- Twelve M10 screws, 50 mm long, clamp a robot's cast aluminium wrist to the steel output of a gearbox. This piece lies under their heads and protects the aluminium.
- The screws stand on a 100 mm circle, the first at 15°, and each pulls with 48 kN. Their heads are 16 mm across.
- The seat is flat, 131 mm across and solid in the middle. The aluminium under it is 30 mm thick.
- At least 12 mm of each screw must stay in the gearbox's thread.
- Mean pressure on the aluminium: at most 100 MPa.
- The joint carries 2.4 kN m by friction.
- The place is hosed down.
- Yearly need: 300.

A bare M10 head over an 11 mm hole presses on 106 mm², so 48 kN would give 450 MPa, far above the 100 MPa allowed. One ring under all twelve heads shares the load.

The ring is 130 mm outside and 70 mm inside. Less its twelve holes, 8,284 mm² bear on the casting: 12 × 48 kN / 8,284 mm² = 70 MPa. The holes lie midway between the edges, with 9.5 mm of steel on both sides, so the ring does not tip under the heads.

It is 5 mm thick. That leaves 50 − 30 − 5 = 15 mm of screw in the thread, one and a half diameters.

A flat ring with plain holes is laser-cut from S355 sheet in one pass and tumbled, so no burr holds it off its seat. Zinc plating protects it from the water. The outside clears the seat's edge by 0.5 mm.

The model, in CadQuery:

```python
"""Pressure ring."""

import cadquery as cq

CLEAR = {3: 3.4, 4: 4.5, 5: 5.5, 6: 6.6, 8: 9, 10: 11, 12: 13.5, 16: 17.5, 20: 22, 24: 26}

out_screws = (12, 10, 50, 50)  # number, size, length, radius
washer = 5  # thickness of a steel ring under the output screws' heads
PRESSURE_RING = (70, 130)  # spreads the 48 kN of each of A5's screws over the aluminium, 70 MPa on average

bore, d = PRESSURE_RING
number, size, _, radius = out_screws

result = (
    cq.Workplane("XY")
    .circle(d / 2)
    .circle(bore / 2)
    .polarArray(radius, 180 / number, 360, number)
    .circle(CLEAR[size] / 2)
    .extrude(washer)
)
```
